Design the larger of two wall pieces that make up a robot pedestal's square column. Together they form a tube 436 mm square outside and 710 mm high, between a floor plate and a top plate, both of mild steel.

Put the datum on the column's axis, with x to the right and y to the rear. The smaller piece wraps the rear left corner. It ends on the rear wall at x = 154 mm and on the left wall at y = -154 mm, and yours must meet it flush at both edges. It will copy your wall thickness. Gussets stand against your three outside corners and need a rounded corner of 20 mm radius.

The top carries a moment of 2.9 kN·m and may tilt by no more than 0.04 mrad. Yearly need: 400.

Stiffness decides the wall, not strength. With 8 mm walls the closed tube has I = (436⁴ − 420⁴)/12 = 4.18 × 10⁸ mm⁴. It tilts by 2.9 × 10⁶ x 710/(210,000 x 4.18 × 10⁸) = 0.023 mrad. With 4 mm walls it would tilt by 0.046 mrad and miss the limit.

The piece is S235 plate, cut by laser and bent three times, then welded to its neighbours. It forms the whole front and right walls and ends in two short returns, 60 mm from the corner along the middle of the plate. Both seams therefore lie on flat wall, clear of the bends. An inside radius of 12 mm with the 8 mm plate gives the 20 mm outside corner that the gussets need. The ends are square, so they stand flat on both plates.

The part in build123d (millimetres):

```python
"""Column front."""

import math
from build123d import *

PEDESTAL_H = 740
UP = Plane.XY  # (x, y), z


def outline(points):
    """A sketch through corners (u, v), or (u, v, radius) where they are rounded."""
    with BuildSketch() as shape:
        Polygon(*[p[:2] for p in points], align=None)
        for u, v, radius in (p for p in points if len(p) > 2 and p[2]):
            fillet(shape.vertices().sort_by_distance((u, v, 0))[0], radius)
    return shape.sketch


def slab(plane, shape, start, end, mode=Mode.ADD, edge=0, draft=0):
    """Extrudes corners or a sketch between two heights; edge rounds both rims, and draft narrows it on the way."""
    sketch = outline(shape) if isinstance(shape, list) else shape
    with BuildPart() as body:
        extrude(plane.offset(start) * sketch, amount=abs(end - start), dir=plane.z_dir * math.copysign(1, end - start), taper=draft)
        if edge:
            fillet(body.faces().filter_by(Axis(plane.origin, plane.z_dir)).edges(), edge)
    add(body.part, mode=mode)


def strip(points, thickness, radius):
    """The section of sheet that is bent along points, which lie on its middle."""
    ways = [(Vector(b) - Vector(a)).normalized() for a, b in zip(points, points[1:])]
    left, right = [], []
    for p, before, after in zip(points, ways[:1] + ways, ways + ways[-1:]):
        shift, turn = Vector(0, 0, thickness / 2).cross(before + after) / (1 + before.dot(after)), before.cross(after).Z
        for corners, side in ((left, 1), (right, -1)):
            corner = Vector(p) + shift * side
            corners.append((corner.X, corner.Y, 0 if abs(turn) < 1e-6 else radius + thickness * (turn * side < 0)))
    return right + left[::-1]


FLOOR_T = 12
COLUMN, COLUMN_T, COLUMN_BEND = 436, 8, 12
COLUMN_RETURN = 60  # the two seams lie on the rear and left walls
TOP_T = 18
COLUMN_H = PEDESTAL_H - FLOOR_T - TOP_T
COLUMN_MID = (COLUMN - COLUMN_T) / 2

m = COLUMN_MID
with BuildPart() as wall:
    slab(UP, strip([(-m, COLUMN_RETURN - m), (-m, -m), (m, -m), (m, m), (m - COLUMN_RETURN, m)], COLUMN_T, COLUMN_BEND), 0, COLUMN_H)

result = wall.part
```
